The tilting shaft of a camera head leaves its housing at both sides. This part carries the shaft there and keeps dust out.

- Datum: the housing's outer wall face. The wall is 10 mm thick, with a 40 mm bore in line with the one opposite.
- The shaft carries a 38 mm ring and goes in through that bore first, so this part follows from outside.
- Bearing: 20 × 32 × 7 mm, inner ring 23.8 mm across, sitting 3 to 10 mm inside the datum. It must not move outward.
- Seal: 20 × 30 × 5 mm, outside the bearing.
- A camera pod turns with the shaft, its face 10 mm outside the datum. Four M4 button heads, on a 35 mm circle, stand 2.2 mm off that face toward the wall.
- Load: 250 N radially. Slow motion, 90° each way.
- 240 a year.

The shaft's alignment comes from two bores in line, so this part must carry that accuracy over to the bearing. It is turned from 6061, with the 39.96 mm spigot and the bearing seat cut in one chucking.

The bearing seat is 7 mm deep and opens inward. Behind it the bore narrows to 28 mm, a shoulder that stops the outer ring and stays clear of the 23.8 mm inner ring. The seal goes in from the other end, in a 30 mm seat 6 mm deep, where it lies 1 mm below the surface.

A flange 56 mm across rests on the wall. It is 7 mm thick, which gives the seal its depth outside the wall and leaves 3 mm to the turning pod's face and 0.8 mm to its screw heads. Nothing may stand up in that gap, so the four M3 screws are countersunk, on a 48 mm circle between the spigot and the rim.

The part in CadQuery (millimetres):

```python
"""Tilt cartridge. z = 0 is its inner end, level with the wall's inner face; z runs outward, and the datum, the wall's outer face, is at z = 10."""

import cadquery as cq

CASE_WALL = 10
TILT_FLANGE, TILT_SPIGOT, TILT_PCD = 56, 40, 48
CLEAR = {2: 2.4, 2.5: 2.9, 3: 3.4, 4: 4.5, 5: 5.5, 6: 6.6, 8: 9}
N7 = -0.02


def corners(profile):
    """A turned profile of (diameter, z) or (diameter, z, chamfer), as points (radius, z)."""
    plain, points = [cq.Vector(p[0] / 2, p[1]) for p in profile], []
    for k, p in enumerate(profile):
        ends = [plain[k] + (plain[n % len(plain)] - plain[k]).normalized() * p[2] for n in (k - 1, k + 1)] if len(p) > 2 else [plain[k]]
        points += [(end.x, end.y) for end in ends]
    return points


TILT_CARTRIDGE = [(32 + N7, 0, 0.4), (TILT_SPIGOT - 0.04, 0, 0.6), (TILT_SPIGOT - 0.04, CASE_WALL), (TILT_FLANGE, CASE_WALL, 0.3), (TILT_FLANGE, CASE_WALL + 7, 0.4), (30, CASE_WALL + 7, 0.5),
                  (30, 11), (28, 11), (28, 7), (32 + N7, 7)]

cartridge = (
    cq.Workplane("XZ")
    .polyline(corners(TILT_CARTRIDGE))
    .close()
    .revolve(360, (0, 0), (0, 1))
)

# For ISO 10642.
cartridge = (
    cartridge.faces(">Z")
    .workplane(origin=(0, 0, CASE_WALL + 7))
    .polarArray(TILT_PCD / 2, 45, 360, 4)
    .cskHole(CLEAR[3], 2 * 1.12 * 3, 90)
)

result = cartridge
```
